When a robot runs past its last limit, something must take up the energy and be thrown away afterwards. These parts work in pairs, side by side, at both ends of a steel slider: four to a robot, 4,000 a year.

Datum is the slider's end face, 48 mm wide and 25.4 high. The two parts of a pair stand on it 25 mm apart, each over an M5 thread. The outer end of each carries a bought polyurethane bumper with a head 22 mm across and 2 mm thick, on a plug 16 mm across and 3 mm long. The pair runs in a track 48.3 mm wide and 25.6 mm deep, under a slotted cover, and meets the track's end. That leaves 0.65 mm between each bumper's head and the track's side.

At full load and speed each part has to absorb 965 J within 30 mm of travel. Its force must never pass 40 kN, or the slider and its track suffer. Light touches are left to the bumper. Indoors, dry; swapped with hand tools.

965 J in 30 mm asks for at least 32 kN, and 40 kN is the ceiling, so I aim at 36 kN. A thin tube that folds on itself holds its force fairly steady, which a spring or a rubber block does not.

The bumper's plug sets the bore at 16 mm. With 22 mm outside, the width of the bumper's head, the wall would have 179 mm² of section, and 36 kN would put it at 201 MPa, about where 6063-T6 begins to yield. The folding force would be higher, because so stocky a tube hardens as it folds. The usual rule for round tubes is section times tensile strength times 2φ^0.7, where φ is the metal's share of the full circle. With 240 MPa and a share of 0.47 that gives 51 kN. The alloy is ductile enough to fold.

The cup is 48 mm long with a 3 mm floor. In the open, the 45 mm wall should be able to fold by 0.63 of its length, 28 mm. With 22 mm outside, though, the cup would pass the 40 kN ceiling by about 11 kN, so the outside is 20.8 mm, which leaves a wall of 2.4 mm. Its 139 mm² and a share of 0.41 give about 36 kN, and 965 J then take 27 mm. That is the mean force. It rises and dips with every fold, and its peaks may stand only 4 kN higher. This has to be proved on a press, with a pair in a channel of the track's width and depth: the folds spread outward, and have only 1.25 mm to the track's side. After 27 mm of travel, the 18 mm that are left must hold as much metal as a solid rod 21 mm across, so the folds will probably bear on the track and push the force up. If a cup then passes 40 kN, it must be made narrower still, with a smaller bore and bumper. A 1 mm chamfer on the outer rim makes the fold start there.

One M5 screw passes through a 5.5 mm hole in the floor, reached through the open end. The cup is turned from bar and anodised.

The model, in build123d:

```python
"""A1 crush cup."""

import math
from collections import namedtuple
from build123d import *

X, Y, Z, O = Vector(1, 0, 0), Vector(0, 1, 0), Vector(0, 0, 1), Vector()
BUFFER_L = {"A1": 50, "A2": 30, "A3": 20}
CUP_D = 20.8  # leaves a wall of 2.4, which folds at about 36 kN
CUP_BORE = 16
CUP_FLOOR = 3
CAP_T = 2
PRESS = 0.02
BACKLASH = 0.04  # of a mesh, in modules; each gear gives half
CLEARANCE = {3: 3.4, 4: 4.5, 5: 5.5, 6: 6.6, 8: 9, 10: 11, 12: 13.5, 16: 18, 20: 22}
CAP_HEAD = {3: (5.5, 2.5), 4: (7, 3), 5: (8.5, 4), 6: (10, 5), 8: (13, 6), 10: (16, 8), 12: (18, 10), 16: (24, 14)}  # ISO 4762: head, key
HEX_HEAD = {16: (24, 10), 20: (30, 12.5)}  # ISO 4017: flats, height
Drilling = namedtuple("Drilling", "at way d depth m thread sink reamed point", defaults=(0, 0, None, False, 140))  # way points out of the work; sink: diameter, height above at
Seat = namedtuple("Seat", "at way d rise inner lead", defaults=(0, 0))  # a round recess from its floor up; inner leaves a spigot
Pocket = namedtuple("Pocket", "plane outline rise")
Flat = namedtuple("Flat", "at way")  # all that stands above it is faced off
Keyseat = namedtuple("Keyseat", "at way key")  # the middle of its floor; it runs along z, and its round ends lie beyond the key


def polar(radius, angle):
    return radius * math.cos(math.radians(angle)), radius * math.sin(math.radians(angle))


def facing(at, way, across=None):
    return Plane(Vector(at), x_dir=across or (Y if abs(way.X) > 0.999 else (X - way * way.X).normalized()), z_dir=way)


def spaced(count, half_step=True):
    return [360 / count * (k + half_step / 2) for k in range(count)]


def clear(points, way, m, wall, sink=0):
    """Clearance holes; the points lie where the heads bear, and sink is the height of a counterbore."""
    wide = HEX_HEAD[m][0] + 16 if m == 20 else math.ceil(CAP_HEAD[m][0] + (1 if m < 8 else 2))
    return [Drilling(Vector(p), way, CLEARANCE[m], wall + 1, sink=(wide, sink) if sink else None) for p in points]


def turned(profile, at=O, way=Z):
    """A solid of revolution from (radius, height) points."""
    outline = Face(Wire.make_polygon([(r, 0, z) for r, z in profile]))
    return Solid.revolve(outline, 360, Axis.Z).transform_shape(facing(at, way).reverse_transform)


def sleeve(d, bore, z0, z1, at=O, way=Z):
    return turned([(bore / 2, z0), (d / 2, z0), (d / 2, z1), (bore / 2, z1)], at, way)


def teardrop(r0, r1, span):
    """The line round two circles, at the origin and at x = span."""
    angle = math.degrees(math.acos((r0 - r1) / span))
    a, b = Vector(polar(r0, angle)), Vector(polar(r1, angle)) + X * span
    c, d = Vector(a.X, -a.Y), Vector(b.X, -b.Y)
    return Wire([Edge.make_three_point_arc(a, (-r0, 0), c), Edge.make_line(c, d), Edge.make_three_point_arc(d, (span + r1, 0), b), Edge.make_line(b, a)])


def keyseat_line(key):
    r = (key.w - PRESS) / 2
    return Pos(-key.length / 2, 0) * teardrop(r, r, key.length)


def prism(plane, line, height):
    return Solid.extrude(Face(line).transform_shape(plane.reverse_transform), plane.z_dir * height)


def cutter(cut):
    """What a machined feature takes away."""
    if isinstance(cut, Pocket):
        return prism(*cut)
    if isinstance(cut, Flat):
        return sleeve(1000, 0, 0, 40, cut.at, cut.way)
    if isinstance(cut, Keyseat):
        return prism(facing(cut.at, cut.way, Z), keyseat_line(cut.key), cut.key.h + 1)
    r = cut.d / 2
    if isinstance(cut, Seat):
        if cut.inner:
            inside = [(cut.inner / 2 - cut.lead, cut.rise), (cut.inner / 2, cut.rise - cut.lead)] if cut.lead else [(cut.inner / 2, cut.rise)]
            return turned([(cut.inner / 2, 0), (r, 0), (r, cut.rise), *inside], cut.at, cut.way)
        mouth = [(r, cut.rise - cut.lead), (r + cut.lead, cut.rise)] if cut.lead else [(r, cut.rise)]
        return turned([(0, 0), (r, 0), *mouth, (0, cut.rise)], cut.at, cut.way)
    wall = [(r, -cut.thread), (cut.m / 2, -cut.thread), (cut.m / 2, 0)] if cut.m else [(r, 0)]
    top = [(cut.sink[0] / 2, 0), (cut.sink[0] / 2, cut.sink[1]), (0, cut.sink[1])] if cut.sink else [(0, 0)]
    return turned([(0, -cut.depth - r / math.tan(math.radians(cut.point / 2))), (r, -cut.depth), *wall, *top], cut.at, cut.way)


def machine(cuts):
    """Cuts faces and seats one by one, then all holes, from the part being built."""
    for cut in cuts:
        if not isinstance(cut, Drilling):
            add(cutter(cut), mode=Mode.SUBTRACT)
    if holes := [cutter(c) for c in cuts if isinstance(c, Drilling)]:
        add(holes, mode=Mode.SUBTRACT)


def flank(module, teeth):
    """(radius, half angle of the tooth) from root to tip of a 20 degree involute."""
    pitch = module * teeth / 2
    base = pitch * math.cos(math.radians(20))
    roll = lambda r: math.tan(a := math.acos(min(base / r, 1))) - a
    half = (math.pi - BACKLASH) * module / (4 * pitch) + roll(pitch)
    return [(r := pitch + module * h, half - roll(r)) for h in (-1.25, -0.65, -0.2, 0.4, 1)]


def gear_line(module, teeth):
    side, edges = flank(module, teeth), []
    for a in spaced(teeth, False):
        up, down = ([Vector(polar(r, a + s * math.degrees(h))) for r, h in side] for s in (-1, 1))
        following = Vector(polar(side[0][0], a + 360 / teeth - math.degrees(side[0][1])))
        edges += [Edge.make_line(*up[:2]), Edge.make_three_point_arc(up[1], up[3], up[4]), Edge.make_line(up[4], down[4]),
                  Edge.make_three_point_arc(down[4], down[3], down[1]), Edge.make_line(down[1], down[0]), Edge.make_line(down[0], following)]
    return Wire(edges)


def spline_radii(spline):
    """Of the neck that the hob runs out in, and of the tips."""
    pitch = spline.module * spline.teeth / 2
    return round(pitch - 1.25 * spline.module - 0.1, 1), pitch + spline.module


def spline_spaces(spline, z):
    return sleeve(2 * spline_radii(spline)[1] + 2, 0, z, z + spline.length) - prism(Plane.XY.offset(z), gear_line(spline.module, spline.teeth), spline.length)


CUP_HOLE = clear([O], -Z, 5, CUP_FLOOR)
CUP_PROFILES = {axis: [(0, 0), (CUP_D / 2 - 0.5, 0), (CUP_D / 2, 0.5), (CUP_D / 2, length - CAP_T - 1), (CUP_D / 2 - 1, length - CAP_T), (CUP_BORE / 2 + 0.3, length - CAP_T),
                       (CUP_BORE / 2, length - CAP_T - 0.3), (CUP_BORE / 2, CUP_FLOOR), (0, CUP_FLOOR)] for axis, length in BUFFER_L.items()}  # the rim's chamfer starts the fold
profile = CUP_PROFILES["A1"]
cuts = CUP_HOLE
spline = None

with BuildPart() as part:
    with BuildSketch(Plane.XZ):
        Polygon(*profile, align=None)
    revolve(axis=Axis.Z)
    machine(cuts)
    if spline:
        add(spline_spaces(spline, max(z for _, z in profile) - spline.length), mode=Mode.SUBTRACT)

result = part.part
```
